- Pull-out drawer of a robot vacuum: at least 0.2 l of dirt and 200 ml of water, 0.35 kg together.
- Datum: floor under the robot's centre; x left, y rearward, z up; mm.
- Bay: x ±88.2 at the guides, from y 48.8, z 12 to 71; body radius 174 behind. Two ribs overhead keep the drawer's side walls down: x ±86 to ±87.5, underside at z 68.4 from y 52 to 74, rising behind that.
- Dirt enters in front: 62 x 15, z 23 to 38, against a foam seal.
- Filter: 143.5 x 43.5 x 9, laid flat.
- Blower inlet: right side, 28 across, at y 78, z 44.
- Dock empties through two ports at x ±40, y 158.5, z 19 to 37. Flaps hinged at y 154.9, z 42 swing inward 65°.
- Pump: 12 across, 27 long, at (0,152.4), on 3 mm hoses.
- Mop grommets: 7 across, 3 high, at (±70,108), from below.
- Contact block: 6 x 16 at x 83, z 50, in front.
- Latch: 18 wide, at y 166, moves 3.5 down.
- Owners must see the water level. 100,000 yearly.

Dirt comes in at the front and leaves at the rear, so the dust chamber sits ahead and the water behind it. Clear ABS shows the level, and one moulding keeps the wall between dust and water free of joints.

The filter lies on ribs at z 49. Under it the chamber is 148 x 48 mm and 35 mm high, 0.24 l after draft. Clean air passes over a low wall into a shaft on the right and down to the blower.

The emptying ports force two tunnels through the tank, each 39 mm wide and 31 mm high so that a flap can swing inside. They cost about 0.13 l, yet just under 0.25 l of water remains. They also split the tank's lower part in three, so each part drains through the floor.

Behind the tank a dry room holds the pump in a cradle over two barbed spigots, and the latch between two guides. Slides form inlet, blower window and tunnels.

CAD program (build123d, mm):

```python
"""Bin."""

from functools import cache
from math import acos, atan2, cos, hypot, pi, radians, sin, tan
from build123d import *

DRAFT = 0.55
WALL = 2
LAND = 2.8  # so much of a seat goes without draft
BODY_R, SKIN_LEAN = 174, 2  # radius at the skirt's edge; the side leans in by this angle
BELLY_Z = 10
SKIRT_Z = 24
FLOOR_Z = BELLY_Z + WALL
FAN_Y = 78
FAN_Z = 44


def both(*points):
    """The points and their mirror images across the centre line."""
    return [(side * x, y) for x, y in points for side in (1, -1)]


THROAT_W = 62
THROAT_Z = (23, 38)
BIN_X, BIN_Y, BIN_TOP = 88, 49, 68
TANK_Y, INNER_X, DIVIDER_X = (99, 146), 78, -70
FILTER_Z = (49, 58)
LID_HINGE = (96.5, 66.4)
PORT_X = 40
SEAT_Y = 158.5
TUNNEL_W = 39
TUNNEL_Z = (15, 46)
FLAP_HINGE = (SEAT_Y - 3.6, 42)
LATCH_Y = 166
LATCH_W = 18
LATCH_TRAVEL = 3.5
LATCH_Z = 44
PUMP_AT = (152.4, 29)
SPIGOT_X = 2.8
SPIGOTS = both((SPIGOT_X, PUMP_AT[0]))  # the pump's outlet and inlet
DRIP_Y = 66
DRIPS = [(x, DRIP_Y) for x in (-72, -24, 24, 72)]
MOP_PEGS = both((70, 108))
GROMMET_H = 3
FLAP_STUDS = both((20, 41.5))
SUMP_Y, SUMP_Z, DRAINS = 136, FLOOR_Z + 0.5, (-73, -8, 12, 69)
POGO_X, POGO_Z = 83, 50
PLANES = {"x": Plane.YZ, "y": Plane.XZ, "z": Plane.XY}
SUBTRACT = Mode.SUBTRACT


def rect(x0, x1, y0, y1, r=0):
    with BuildSketch() as s, Locations(((x0 + x1) / 2, (y0 + y1) / 2)):
        RectangleRounded(abs(x1 - x0), abs(y1 - y0), r) if r else Rectangle(abs(x1 - x0), abs(y1 - y0))
    return s.sketch


def rects(w, h, points, r=0):
    with BuildSketch() as s, Locations(*points):
        RectangleRounded(w, h, r) if r else Rectangle(w, h)
    return s.sketch


def discs(d, points=((0, 0),)):
    with BuildSketch() as s, Locations(*points):
        Circle(d / 2)
    return s.sketch


def outline(points, r=0):
    """A polygon with all corners rounded, or those that have a radius as their third number."""
    corners = [p[:2] for p in points]
    clockwise = sum((b[0] - a[0]) * (b[1] + a[1]) for a, b in zip(corners, [*corners[1:], corners[0]])) > 0
    with BuildSketch() as s:
        Polygon(*(corners[::-1] if clockwise else corners), align=None)
        if r:
            fillet(s.vertices(), r)
        for x, y, radius in (p for p in points if len(p) > 2):
            fillet(s.vertices().sort_by_distance((x, y, 0))[0], radius)
    return s.sketch


def link(a, ra, b, rb):
    """Two circles and the tangents between them."""
    way = atan2(b[1] - a[1], b[0] - a[0])
    spread = acos((ra - rb) / hypot(b[0] - a[0], b[1] - a[1]))
    on = lambda c, r, t: (c[0] + r * cos(way + t), c[1] + r * sin(way + t))
    with BuildSketch() as s:
        with BuildLine():
            ThreePointArc(on(a, ra, spread), on(a, ra, pi), on(a, ra, -spread))
            Line(on(a, ra, -spread), on(b, rb, -spread))
            ThreePointArc(on(b, rb, -spread), on(b, rb, 0), on(b, rb, spread))
            Line(on(b, rb, spread), on(a, ra, spread))
        make_face()
    return s.sketch


def paired(sketch):
    """A sketch and its mirror image across the centre line."""
    with BuildSketch() as s:
        add(sketch)
        mirror(about=Plane.YZ)
    return s.sketch


def skin(z):
    """The robot's outer radius at a height."""
    return BODY_R - (z - SKIRT_Z) * tan(radians(SKIN_LEAN))


def prism(sketch, start, end, axis="z", draft=DRAFT):
    """The sketch extruded from start to end, narrowing by the draft."""
    way = -1 if axis == "y" else 1
    solids = [extrude(face, abs(end - start), dir=(0, 0, 1), taper=draft, mode=Mode.PRIVATE).solid() for face in sketch.faces()]
    return [PLANES[axis].offset(way * start) * (s if way * (end - start) > 0 else s.mirror(Plane.XY)) for s in solids]


def boss(sketch, start, end, axis="z", draft=DRAFT):
    add(prism(sketch, start, end, axis, draft))


def pocket(sketch, start, end, axis="z", draft=DRAFT):
    add(prism(sketch, start, end, axis, draft), mode=SUBTRACT)


def slab(sketch, start, end, axis="z"):
    boss(sketch, start, end, axis, 0)


def hole(sketch, start, end, axis="z"):
    pocket(sketch, start, end, axis, 0)


def turned(profile, arc=None):
    """A profile of (radius, height) revolved about z: all round, or between two angles from the nose."""
    section = Plane.XZ * outline(profile)
    if arc:
        return revolve(section.rotate(Axis.Z, arc[0] - 90), Axis.Z, arc[1] - arc[0], mode=Mode.PRIVATE).solid()
    return revolve(section, Axis.Z, mode=Mode.PRIVATE).solid().rotate(Axis.Z, 90)


def seat(d, mouth, floor, points=((0, 0),), axis="z"):
    """A bore for a press fit: a parallel land at its floor, and draft from there to its mouth."""
    land = floor + (LAND if mouth > floor else -LAND)
    hole(discs(d, points), floor, land, axis)
    pocket(discs(d, points), land, mouth, axis, -DRAFT)


def throat(more=0):
    return rect(-THROAT_W / 2 - more, THROAT_W / 2 + more, THROAT_Z[0] - more, THROAT_Z[1] + more, 3 + more)


def tunnels(more=0):
    return paired(rect(PORT_X - TUNNEL_W / 2 - more, PORT_X + TUNNEL_W / 2 + more, TUNNEL_Z[0] - more, TUNNEL_Z[1] + more))


def tunnel_bores():
    return prism(tunnels(), SEAT_Y, TANK_Y[0] - 1, "y")


def pin_notches():
    return prism(rects(TUNNEL_W + 5, 3.3, both((PORT_X, FLAP_HINGE[1]))), SEAT_Y, FLAP_HINGE[0] - 1.65, "y", 0)


def filter_plan(less=0, r=2):
    return rect(DIVIDER_X + less, INNER_X - less, BIN_Y + WALL + less, TANK_Y[0] - less, r)


def water_ways(more=0):
    """Under the bin: two links between the tank's three parts, a spur to the pump, and its feed to the rail of drips."""
    outlet, inlet = SPIGOTS
    links = [link((a, SUMP_Y), 2.5 + more, (b, SUMP_Y), 2.5 + more) for a, b in (DRAINS[:2], DRAINS[2:])]
    runs = [((DRAINS[1], SUMP_Y), inlet), (outlet, (outlet[0], DRIP_Y)), (DRIPS[0], DRIPS[-1])]
    return Sketch() + links + [link(a, 1.2 + more, b, 1.2 + more) for a, b in runs]


def sump_plan(more=0):
    return water_ways(1.7 + more) + rect(DRAINS[1] - 4 - more, DRAINS[2] + more, SUMP_Y - 4.2 - more, PUMP_AT[0] + 3.5 + more, 2)


def bin_inlet():
    return throat(0.5) + discs(2.4, FLAP_STUDS) + rects(5.94, 15.94, [(POGO_X, POGO_Z)])


LATCH_SEAT = LATCH_Z - 14.5


@cache
def make_bin():
    floor = FLOOR_Z + WALL
    (front, back), pump = TANK_Y, PUMP_AT[0]
    with BuildPart() as p:
        boss(rect(-BIN_X, BIN_X, BIN_Y, back, 2), FLOOR_Z, BIN_TOP)
        slab(discs(2 * (skin(floor) - WALL - 0.3)) & rect(-BIN_X + 2, BIN_X - 2, back - 3, 180), FLOOR_Z, floor)
        pocket(rect(-BIN_X + WALL, INNER_X, front + 1.6, back - WALL, 2), BIN_TOP, floor)
        pocket(filter_plan(), BIN_TOP, floor)
        pocket(rect(-BIN_X + WALL, DIVIDER_X - 1.6, BIN_Y + WALL, front, 2), BIN_TOP, floor)  # clean air goes down this shaft to the fan
        pocket(rect(INNER_X + 1.6, BIN_X - WALL, BIN_Y + WALL, back + 1), BIN_TOP, floor)  # wire way
        pocket(rect(DIVIDER_X - 4, DIVIDER_X + 2.5, BIN_Y + WALL, front), BIN_TOP, FILTER_Z[1])
        pocket(rect(-BIN_X + WALL, BIN_X - WALL, BIN_Y - 1, front), BIN_TOP, LID_HINGE[1] - 1)
        pocket(rect(-BIN_X + WALL, BIN_X - WALL, LID_HINGE[0] - 2.5, front), BIN_TOP, LID_HINGE[1] - 2)
        hole(rects(6, 3.3, both((BIN_X - 1, LID_HINGE[0]))), BIN_TOP, LID_HINGE[1] - 1.6)
        boss(rects(1.8, 5, [(x, y) for x in (-64, 72) for y in (BIN_Y + 4, front - 2)]), floor, FILTER_Z[0])  # the filter lies on these ribs
        boss(paired(rect(PORT_X - TUNNEL_W / 2 - 2.2, PORT_X + TUNNEL_W / 2 + 2.2, front + 1, SEAT_Y)), FLOOR_Z, TUNNEL_Z[1] + WALL)
        boss(rects(4.6, 7, both((LATCH_W / 2 - 0.1, LATCH_Y + 1.1))), floor, LATCH_Z - LATCH_TRAVEL)  # the latch's guides and stop
        pocket(rect(-LATCH_W / 2 - 0.35, LATCH_W / 2 + 0.35, LATCH_Y - 0.25, LATCH_Y + 3.25), LATCH_Z - LATCH_TRAVEL, floor)
        boss(discs(5.4, [(0, LATCH_Y - 3.6)]), floor, LATCH_SEAT)  # the latch spring's seat and spigot
        slab(discs(3.4, [(0, LATCH_Y - 3.6)]), LATCH_SEAT, LATCH_SEAT + 2)
        boss(discs(15.6, [(0, pump)]) & rect(-10, 10, back - 1, pump + 4.2), floor, PUMP_AT[1] + 14)  # the pump is pressed into this cradle, down to a rib
        seat(11.92, PUMP_AT[1] + 14, PUMP_AT[1], [(0, pump)])
        pocket(discs(11.92, [(0, pump)]), PUMP_AT[1], floor)
        boss(rect(-0.9, 0.9, back - 0.5, pump - 4), floor, PUMP_AT[1])
        add([turned([(0, floor), (1.7, floor), (1.7, floor + 3.4), (1.9, floor + 3.6), (1.55, floor + 6), (0, floor + 6)]).translate((*at, 0)) for at in SPIGOTS])  # barbs for hose of 3 mm bore
        pocket(discs(1.6, SPIGOTS), FLOOR_Z, floor + 6)
        boss(discs(10.4, MOP_PEGS), floor, FLOOR_Z + 13)
        pocket(discs(7.12, MOP_PEGS), FLOOR_Z, FLOOR_Z + GROMMET_H)
        pocket(discs(6.2, MOP_PEGS), FLOOR_Z, FLOOR_Z + 11.2)
        hole(discs(4, [(x, SUMP_Y) for x in DRAINS]), FLOOR_Z, floor)
        hole(sump_plan(0.1), FLOOR_Z, SUMP_Z)  # locates the sump for welding
        add(tunnel_bores() + pin_notches(), mode=SUBTRACT)
        hole(bin_inlet(), BIN_Y - 1, BIN_Y + 2.6, "y")
        hole(discs(30, [(FAN_Y, FAN_Z)]), -BIN_X - 1, -BIN_X + 2.6, "x")
    return p.part


result = make_bin()
```
